This panel fills the window in a microplate reader's bowed front and carries two doors. Datum: x from the middle, y up from the bench, z forward from the case seam; mm.

- Bezel window: 182 wide, y 33.5 to 315.5, corners 24. Screw bosses end at z 17: x ±98, y 75, 180, 285.
- Upper door, 173 wide, top at y 269: 4 mm pins at y 112, z 28.5. Opened, two 3 mm stays at x ±82.3 hook behind the panel at y 133 to 136, 104 N each.
- Lower door: hinge screws at x ±22.5, y 53. Opened, it rests at y 43, z 32 with 200 N. Shut, it squeezes 2 mm foam on the panel's front, round the drawer's passage, to 1.3 mm.
- Drawer passage: x ±74, y 61 to 92; foam behind it, to be squeezed to z 0.5.
- Filter cube, pulled by hand: 50 mm flange at y 152, z -51.
- Latch 10 x 8 at y 250; light 3.2 x 24 at y 295.
- Magnets 5 x 3 at x ±81.3, y 92; 6 mm switches at (30, 250), (81.3, 76).
- Ethanol wiping. 1,000 a year.

Doors, drawer, cube, latch and light all meet the front here, so one PC-ABS moulding holds doors, latch and light in register. Walls are mostly 2.5 mm with up to 1° of draft. The pin holes are drilled afterwards, which saves side cores in the mould.

The panel enters the bezel from behind with 0.3 mm play, and a back plate 206 mm wide takes the screws. A bay 108 mm wide leaves about 28 mm for fingers on each side of the cube's flange. The scoop above the upper door slopes at 17° to let a finger reach its top edge.

The stays pass through 4 mm slots. Their hooks bear on the back just above, where a rib on the front stiffens the plate. Pads beside the pins keep the door from shifting sideways.

The lower door rests on a ledge, and three ribs carry its 200 N down onto the rim. A collar round the drawer's passage runs back to z 0.5, to press on the chamber's foam. The door magnets sit in pockets closed by 1 mm of plastic.

CAD program (CadQuery, mm):

```python
"""Surround."""

import math
import cadquery as cq

CLEAR = {2: 2.4, 2.5: 2.9, 3: 3.4, 4: 4.5}
GLUE = 0.1
WIDTH = 320
BOTTOM = 18
TOP = 350
MID = (BOTTOM + TOP) / 2
BULGE, BOW_ACROSS, BOW_UP = 40, 640, 1300
WALL = 2.5
DRAFT = 1
WINDOW_W, WINDOW_YS, WINDOW_R, WINDOW_PLAY = 182, (33.5, 315.5), 24, 0.3
RIM = 3.2
RECESS_Z = 17
SCOOP_TOP, SCOOP_ANGLE = (313, 32), 17
LIGHT_Y = 295
LIGHT_L = 24
LIGHT_W = 3.2
DOOR_W = 173
FILTER_Z = 25
FILTER_AXIS = (112, 28.5)
FLAP_AXIS = (53, 25)
PIN_D = 4
RIB_T = 1.8
STAY_X = 82.3
STAY_T = 3
STAY_SLOT = (7, 21)
FOAM_GAP = 1.3
LINER_Z = RECESS_Z + FOAM_GAP
DOOR_MAGNET, MAGNET_SKIN, CATCHES = (5, 3), 1, [(x, 92) for x in (-81.3, 81.3)]  # each pair pulls 1.9 N
DOOR_SWITCHES = [(30, 250), (81.3, 76)]
DOOR_SWITCH = (6, 7)
LIP_W = 56
LEDGE_Y = 43
LEDGE_Z = 32
BAY_W, BAY_TOP, BAY_Z, BAY_COLLAR, BAY_WINDOW = 108, 228, -52, 22.5, 54  # cube chamber
SLOT_W, SLOT_ZS = 148, (61, 92)  # the drawer's way out
LATCH_Y = 250
LATCH_SIZE = (10, 8)
KNUCKLE_XS = (17.5, 27.5)
SURROUND_BOSSES = [(x, y) for x in (-98, 98) for y in (75, 180, 285)]
HINGE_HOLES = [(s * sum(KNUCKLE_XS) / 2, FLAP_AXIS[0]) for s in (-1, 1)]
CUBE_Z = 152


def span(size, middle=0):
    return middle - size / 2, middle + size / 2


def facing(x, y, zs):
    """A workplane at the first of zs that looks towards the second."""
    way = 1 if zs[1] > zs[0] else -1
    return cq.Workplane(cq.Plane((x, y, zs[0]), (1, 0, 0), (0, 0, way)))


def block(xs, ys, zs, r=0, draft=0, inset=0):
    """A block, sharp-cornered unless r is given, which rounds by at least 1; with draft it narrows on the way."""
    outline = cq.Sketch().rect(xs[1] - xs[0] - 2 * inset, ys[1] - ys[0] - 2 * inset)
    if r:
        outline = outline.vertices().fillet(max(r - inset, 1))
    plane = facing(sum(xs) / 2, sum(ys) / 2, zs)
    return plane.placeSketch(outline).extrude(abs(zs[1] - zs[0]), taper=draft)


def disc(d, x, y, zs, draft=0):
    return facing(x, y, zs).circle(d / 2).extrude(abs(zs[1] - zs[0]), taper=draft)


def window(inset, zs):
    return block(span(WINDOW_W), WINDOW_YS, zs, WINDOW_R, DRAFT, inset)


def bow():
    """All that lies behind the front's doubly curved face."""
    half = (WIDTH + 100) / 2
    edge_z = BULGE - BOW_ACROSS + math.sqrt(BOW_ACROSS**2 - half**2)
    axis_z = BULGE - BOW_UP
    return (
        cq.Workplane("XZ", origin=(0, MID, 0))
        .moveTo(-half, -75)
        .lineTo(half, -75)
        .lineTo(half, edge_z)
        .threePointArc((0, BULGE), (-half, edge_z))
        .close()
        .revolve(22, (0, axis_z, 0), (1, axis_z, 0))
        .rotate((0, MID, axis_z), (1, MID, axis_z), -11)
    )


def scoop(inset=0):
    """The bowed slope of the finger scoop."""
    return (
        cq.Workplane("XZ", origin=(0, 100, -BOW_ACROSS))
        .circle(BOW_ACROSS - inset)
        .extrude(200)
        .rotate((0, 0, 0), (1, 0, 0), SCOOP_ANGLE)
        .translate((0, *SCOOP_TOP))
    )


def behind_scoop(inset):
    return window(WINDOW_PLAY + RIM * inset / WALL, (RECESS_Z - WALL, BULGE)).intersect(scoop(inset))


OPEN_Y = FILTER_AXIS[0] + FILTER_AXIS[1] - FILTER_Z  # the back of the open filter door


def bay(inset, zs, draft):
    return block(span(BAY_W), (OPEN_Y + 0.7 + WALL, BAY_TOP), zs, 4, draft, inset)


def slot(inset, zs):
    return block(span(SLOT_W), SLOT_ZS, zs, 4, DRAFT, inset)


back, lean = RECESS_Z - WALL, math.tan(math.radians(DRAFT))

recess = window(WINDOW_PLAY + RIM - lean * (BULGE + 2 - RECESS_Z), (BULGE + 2, RECESS_Z)).cut(scoop())
recess = (
    recess.edges()
    .filter(lambda e: e.geomType() == "ELLIPSE" and abs(e.Center().z - RECESS_Z) < 0.01)
    .fillet(40)
)

part = window(WINDOW_PLAY, (RECESS_Z, BULGE + 2)).intersect(bow())
part = part.union(
    block(
        span(WINDOW_W + 24),
        span(WINDOW_YS[1] - WINDOW_YS[0] + 6, sum(WINDOW_YS) / 2),
        (back, RECESS_Z),
        WINDOW_R + 6,
    )
)
part = part.cut(recess).cut(behind_scoop(WALL))

part = part.union(bay(-WALL, (RECESS_Z, BAY_COLLAR), DRAFT / 2))
part = part.union(bay(-WALL, (back, BAY_Z - WALL), DRAFT))
part = part.faces("<Z").edges().fillet(WALL + 1)
part = part.cut(bay(0, (BAY_COLLAR, BAY_Z), DRAFT).faces("<Z").edges().fillet(1))
part = part.cut(block(span(BAY_WINDOW), span(BAY_WINDOW, CUBE_Z), (BAY_Z, BAY_Z - WALL), 3))

part = part.union(slot(-WALL - 0.3, (back, 0.5)))
part = part.cut(slot(-0.3, (RECESS_Z, 0.5)))

part = part.union(block(span(LIP_W - 1), (LEDGE_Y - WALL, LEDGE_Y), (RECESS_Z, LEDGE_Z), 0.6, DRAFT / 2))
for x in (-14, 0, 14):  # ribs under the ledge that stops the plate door
    part = part.union(
        block(span(1.8, x), (WINDOW_YS[0] + 2, LEDGE_Y - 1), (RECESS_Z, LEDGE_Z - 4), draft=DRAFT / 2)
    )

for side in (-1, 1):  # slots for the filter door's stays, ribs over their hooks, and pads that hold it sideways
    low, high = (FILTER_AXIS[0] + u for u in STAY_SLOT)
    part = part.cut(block(span(STAY_T + 1, side * STAY_X), (low, high), (RECESS_Z, back)))
    part = part.union(
        block(
            span(16, side * (STAY_X - 1.5)),
            span(RIB_T, high + 3),
            (RECESS_Z, RECESS_Z + 4),
            draft=DRAFT / 2,
        )
    )
    part = part.union(
        block(
            span(2, side * (DOOR_W / 2 + 1.2)),
            span(8, FILTER_AXIS[0]),
            (RECESS_Z, FILTER_AXIS[1] + 2.5),
            draft=DRAFT / 2,
        )
    )
    part = part.cut(
        cq.Workplane("YZ", origin=(side * WINDOW_W / 2, *FILTER_AXIS))
        .circle((PIN_D + 0.1) / 2)
        .extrude(-side * 5)
    )

for x, y in CATCHES:  # the shut plate door lies on these pads
    part = part.union(disc(7, x, y, (RECESS_Z, LINER_Z), DRAFT))
    part = part.cut(disc(DOOR_MAGNET[0] + 2 * GLUE, x, y, (back, LINER_Z - MAGNET_SKIN), DRAFT / 2))

for x, y in DOOR_SWITCHES:
    part = part.union(disc(DOOR_SWITCH[0] + 3.4, x, y, (back, back - 5), DRAFT / 2))
    part = part.cut(disc(DOOR_SWITCH[0] + 2 * GLUE, x, y, (back - 5, back), DRAFT / 2))

part = part.cut(block(span(LATCH_SIZE[0]), span(LATCH_SIZE[1], LATCH_Y), (back, RECESS_Z)))
part = part.cut(block(span(LIGHT_W), span(LIGHT_L, LIGHT_Y), (back, BULGE), LIGHT_W / 2 - 0.1))
part = part.cut(
    cq.Workplane("XY", origin=(0, 0, RECESS_Z))
    .pushPoints(SURROUND_BOSSES + HINGE_HOLES)
    .circle(CLEAR[3] / 2)
    .extrude(-WALL)
)

result = part
```
